When the folding handle of our cleaning robot is fully raised, something has to end its travel. At each side, a 3 mm thick steel arm inside the handle turns on a pin 31 mm above the steel roof plate. Take the point on the plate below that pin, in the arm's plane, as datum.

With the handle up, the arm shows a vertical face 10 mm behind the pin, which reaches down to 6 mm above the plate. That face must be caught. A 200 N push on the handle's edge presses it backward with 1,140 N, at up to 12 mm above the plate.

With the handle folded, the arm's lower edge rises from 13 mm above the plate at 31 mm behind the pin to 27 mm at 27 ahead. The handle's plastic belly comes down to 14 mm at 23 behind, and 10 mm at 30 behind. A slot in the cover leaves 6 mm either side of the arm's plane and 31 behind the pin. Yearly need: 3,000.

A small block on the plate is enough, so I cut it from 5 mm S235 by laser and weld it upright. No bend is needed.

Its front face stands 10 mm behind the pin. It is 13 mm high, which gives about 5 mm of flat contact with the arm above its lower corner. Higher would soon meet the folded arm, which passes about 3.5 mm above the rear end of the stop's flat top.

The base is 18 mm long because the push tips the stop backward: 1,140 N × 12 mm = 13.7 N m, and 5 × 18² / 6 = 270 mm³, so 51 MPa at the weld. The back slopes down to 5 mm, clear of the handle's belly.

At 5 mm it is 2 mm thicker than the arm, so the arm still meets it fully when it sits 1 mm to one side.

CAD program (FreeCAD, mm):

```python
"""Handle stop. Stands on the roof plate; X points forward, Z up, and the datum below the pin is (22, 0, 607)"""

import FreeCAD as App
import Part
from FreeCAD import Vector

HINGE_X = 22
HEEL = (10, 25)
ROOF_Z = 607
TAB_T = 5


def edges_at(shape, points):
    """The edges of the shape whose middles lie at the points."""
    return [e for e in shape.Edges if any(e.CenterOfMass.distanceToPoint(p) < 1e-4 for p in points)]


face = HINGE_X - HEEL[0]
front_top = Vector(face, 0, ROOF_Z + 13)
back_top = Vector(face - 7, 0, ROOF_Z + 13)
back_low = Vector(face - 18, 0, ROOF_Z + 5)

corners = [Vector(face - 18, 0, ROOF_Z), Vector(face, 0, ROOF_Z), front_top, back_top, back_low]
profile = Part.Face(Part.makePolygon(corners + corners[:1]))
profile.translate(Vector(0, -TAB_T / 2, 0))
stop = profile.extrude(Vector(0, TAB_T, 0))
stop = stop.makeFillet(2, edges_at(stop, [back_top, back_low]))
stop = stop.makeFillet(1, edges_at(stop, [front_top]))

result = stop
Part.show(result)
```
